On a forklift's hydraulic valve, the middle hand lever works the forks' tilt. All heights are from the lever's pivot axis. The valve's hub has an M12 thread, 16 deep, that opens at 32. The bought grip has an M12 thread 24 deep; its foot should be at 183 and its top is then at 251. In between, the lever passes a slot 15.5 mm wide in a plastic cover at 86 to 89, and swings 15° each way. Other levers stand 50 mm to each side and lean away at the top. A driver who steadies himself may pull with 300 N at the top of the grip. One a truck, 100 a year.

With the neighbours leaning away, this lever can be straight: a 12 mm rod, 191 mm long, from 16 to 207 above the pivot. It fills both threads to their full depth. It passes the slot with nearly 2 mm on each side.

The weakest place is the thread where it enters the hub. There, a 300 N pull makes 300 × 219 mm = 66 N m. The M12 core of 9.85 mm has a section modulus of 94 mm³, which gives 700 MPa. Mild steel would bend at a third of that. I therefore take 42CrMo4, quenched and tempered, which yields at about 900 MPa at this diameter.

The rod is sawn from bar and threaded at both ends before heat treatment. Thread lock holds it in the hub, so there is no nut to clear inside the cover. It is blackened, since paint would clog the threads.

CAD program (build123d, mm):

```python
"""Tilt lever."""

from functools import cache
from math import cos, radians, sin
from build123d import *

LEVER_HUB = 32
LEVER_KNEE = 100
LEVER_BEND = 30
LEVER_D = 12
LEVER_SUNK = 16
LEVERS = {"Lift": (15, -10, 137), "Tilt": (65, 0, 107), "Reach": (115, 14, 84), "Travel": (232, 18, 60)}  # x, lean, length past the knee


def lever_rod(name):
    """Threaded at both ends, and bent above the cover only if it leans; it is set in its hub with thread lock."""
    _, lean, length = LEVERS[name]
    foot, knee = LEVER_HUB - LEVER_SUNK, (0, 0, LEVER_KNEE)
    with BuildPart() as part:
        with BuildLine() as path:
            if lean:
                FilletPolyline((0, 0, foot), knee, (length * sin(radians(lean)), 0, LEVER_KNEE + length * cos(radians(lean))), radius=LEVER_BEND)
            else:
                Line((0, 0, foot), (0, 0, LEVER_KNEE + length))
        with BuildSketch(Plane.XY.offset(foot)):
            Circle(LEVER_D / 2)
        sweep(path=path.wire())
    return part.part


@cache
def make_tilt_lever():
    return lever_rod("Tilt")


result = make_tilt_lever()
```
